A 0.6 mm braided cord reports a body movement to the hand's electronics. We need the drum that it winds on, one per arm. It must pay out 150 mm. Heights are from the rear face of the 3 mm palm plate, which has a 3 mm hole for one end of the drum. The case has a 16.4 mm bore, 6.1 mm deep, then a 6.3 mm hole for the other end. A spiral spring of 2.5 x 0.15 mm strip lies next to the plate; its inner coil is 6 mm across, and its hooked end must pull on your part. The cord comes in at 4.35 mm. An angle sensor's face is at 7.7 mm, and a 4 x 2 mm magnet on your part must turn 0.6 mm in front of it. The spring pulls the cord with about 2 N at most.

Two newtons load nothing here; the size of the case and the magnet decide. I turn the reel from C360 brass, which cuts cleanly at this size and doesn't disturb the magnet's field.

From the plate outward come a 2.9 mm journal, a 6 mm arbor for the spring, a 15.8 mm drum and a 6 mm hub that runs in the case. The hub ends at 7.1 mm with a seat for the magnet, which sets the 0.6 mm gap.

The groove is 1.3 mm wide on a 12 mm core. Two turns lie side by side, and two layers hold about 166 mm, with room for a third. The cord enters the core by a 0.8 mm hole, and its knot sits in a 1.6 mm hole beside it.

The spring hooks into a 0.5 mm slit sawn 1.5 mm off the axis, where it just misses the journal.

CAD program (FreeCAD, mm):

```python
"""Reel. z = 0 is the rear face of the palm plate, and heights into the case run toward -z. It runs in the palm plate and in its case. The cord is knotted in its core, the spring hooks into its slit, and its end carries the magnet."""

import FreeCAD as App
import Part
from FreeCAD import Vector

Y = Vector(0, 1, 0)
Z = Vector(0, 0, 1)
SEAM = 0.3  # room round a sintered piece
SENSOR_SIZE = (20, 9.5)
REEL_D, REEL_CORE, REEL_GROOVE, REEL_FLANGE_T, REEL_HUB, REEL_BEARING, REEL_PLAY = 15.8, 12, 1.3, 0.8, 6, 3, 0.1
REEL_SLIT = 0.5
KNOT_R = 4.2
KNOT_HOLE = 1.6
CORD_HOLE = 0.8
POWER_SPRING = (2.5, 0.15, 15)
MAGNET = (4, 2)
ENCODER_SINK = 1.8
AIR_GAP = 0.6
PALM_PLATE_T = 3


def block(x0, x1, y0, y1, z0, z1):
    return Part.makeBox(x1 - x0, y1 - y0, z1 - z0, Vector(x0, y0, z0))


def rod(at, way, d, length):
    return Part.makeCylinder(d / 2, length, at, way)


def turned(profile):
    """Revolves corners (diameter, z) about z."""
    points = [Vector(d / 2, 0, z) for d, z in profile]
    face = Part.Face(Part.makePolygon(points + points[:1]))
    return face.revolve(Vector(0, 0, 0), Z, 360)


REEL_FACE = -REEL_PLAY - POWER_SPRING[0] - SEAM
CORD_Z = REEL_FACE - REEL_FLANGE_T - REEL_GROOVE / 2
REEL_BACK = 2 * CORD_Z - REEL_FACE
ENCODER_Z = ENCODER_SINK - SENSOR_SIZE[1]
REEL_END, REEL_TIP, REEL_JOURNAL = ENCODER_Z + AIR_GAP, PALM_PLATE_T - 0.5, REEL_BEARING - REEL_PLAY
REEL_SPRING_SIDE = [(REEL_JOURNAL - 0.8, REEL_TIP), (REEL_JOURNAL, REEL_TIP - 0.4), (REEL_JOURNAL, -REEL_PLAY), (REEL_HUB - 0.6, -REEL_PLAY), (REEL_HUB, -REEL_PLAY - 0.3),
                    (REEL_HUB, REEL_FACE), (REEL_D, REEL_FACE)]
REEL_MAGNET_SIDE = [(REEL_HUB - 0.4, REEL_END), (REEL_HUB, REEL_END + 0.2), (REEL_HUB, REEL_BACK), (REEL_D, REEL_BACK)]
CORD_GROOVE = (REEL_CORE, CORD_Z - REEL_GROOVE / 2, CORD_Z + REEL_GROOVE / 2)
SLIT_Y = -REEL_BEARING / 2
MAGNET_D, MAGNET_SINK = MAGNET[0] + REEL_PLAY, MAGNET[0] + 0.7

core, low, high = CORD_GROOVE
reel = turned([(0, REEL_TIP), *REEL_SPRING_SIDE,
               (REEL_D, high), (core, high), (core, low), (REEL_D, low),
               *REEL_MAGNET_SIDE[::-1], (0, REEL_END)])
slit = block(-REEL_HUB, REEL_HUB, SLIT_Y - REEL_SLIT, SLIT_Y, REEL_FACE + REEL_PLAY, 0)
magnet_seat = rod(Vector(0, 0, REEL_END), Z, MAGNET_D, MAGNET[1])
magnet_sink = Part.makeCone(MAGNET_SINK / 2, MAGNET_D / 2, (MAGNET_SINK - MAGNET_D) / 2, Vector(0, 0, REEL_END), Z)
knot_hole = rod(Vector(0, KNOT_R, REEL_BACK), Z, KNOT_HOLE, REEL_FACE - REEL_BACK)
cord_hole = rod(Vector(0, REEL_CORE / 2, CORD_Z), -Y, CORD_HOLE, REEL_CORE / 2 - KNOT_R)
for tool in (slit, magnet_seat, magnet_sink, knot_hole, cord_hole):
    reel = reel.cut(tool)

result = reel
Part.show(result)
```
